Please design the lever by which a cylinder tilts the mast frame of a post driver. Two identical levers stand side by side with the cylinder eyes between them and share every load equally. That makes 240 a year.

Datum is the tilt axis, with y along the machine and z up. All sizes are in mm.

- A tube of Ø140 runs along the axis; the lever is fixed to it and turns it.
- Tilt cylinder: Ø30 pin at y 440, z 60. It stands upright under the pin and pushes with up to 53 kN or pulls with 37 kN.
- A second cylinder, which shifts the mast along the machine, is anchored on a Ø30 pin at y 550, z 195. It lies level, on the axis side of its pin, and pushes with up to 33 kN or pulls with 21 kN.

The frame tilts 10° either way. Both cylinders may work at once.

Each lever takes half of every force: 26.5 kN upward at the tilt pin and 16.7 kN level at the far pin. A flat plate carries both in its own plane, so I cut it from 12 mm S355 by laser and weld it to the tube.

The arm is deepest at the tube and tapers toward the tilt pin. It is about 174 mm deep at y 100 and 147 mm at y 200. Bending from the tilt cylinder stays near 150 MPa at both places, so little metal is idle. The second cylinder adds to it when it pulls, and the stress then reaches about 195 MPa, below the steel's 355.

Beyond the tilt pin the plate rises to the upper pin and ends in a rounded lug, 40 mm from the pin's centre to its edge. The pin holes are 30.3 mm. The tube's hole is 140.2 mm, close enough to locate the lever for welding.

The model, in CadQuery:

```python
"""Tilt arm, drawn flat about the tilt axis: the model's x is the brief's y, and its y is the brief's z.

TILT_Z, BAR_Z and the second number of TILT_PIN are heights above the ground.
"""

import cadquery as cq

PLATE = 12
PIN_HOLE = 30.3
LUG_R = 40
TUBE_D = 140
WELD_FIT = 0.2
TILT_Z = 680
BAR_Z = 875
TILT_PIN = (440, 740)
SHIFT_PIN_Y = 550


def outline(*corners):
    """A plate with a closed outline; a corner's third number is its radius."""
    plate = (
        cq.Workplane("XY")
        .polyline([corner[:2] for corner in corners])
        .close()
        .extrude(PLATE / 2, both=True)
    )
    for x, y, *radius in corners:
        if radius:
            plate = plate.edges(cq.selectors.NearestToPointSelector((x, y, 0))).fillet(radius[0])
    return plate


y, z = TILT_PIN[0], TILT_PIN[1] - TILT_Z
far, high = SHIFT_PIN_Y, BAR_Z - TILT_Z

arm = outline(
    (-100, -130, 95),
    (y - 70, z - LUG_R),
    (y + 70, z - LUG_R, 40),
    (far + LUG_R, high - 60, 40),
    (far + LUG_R, high + LUG_R, 38),
    (far - LUG_R, high + LUG_R, 38),
    (far - LUG_R, 125, 20),
    (-100, 100, 95),
)

result = (
    arm.faces(">Z")
    .workplane(origin=(0, 0, 0))
    .pushPoints([(0, 0)])
    .hole(TUBE_D + WELD_FIT)
    .faces(">Z")
    .workplane(origin=(0, 0, 0))
    .pushPoints([(y, z), (far, high)])
    .hole(PIN_HOLE)
)
```
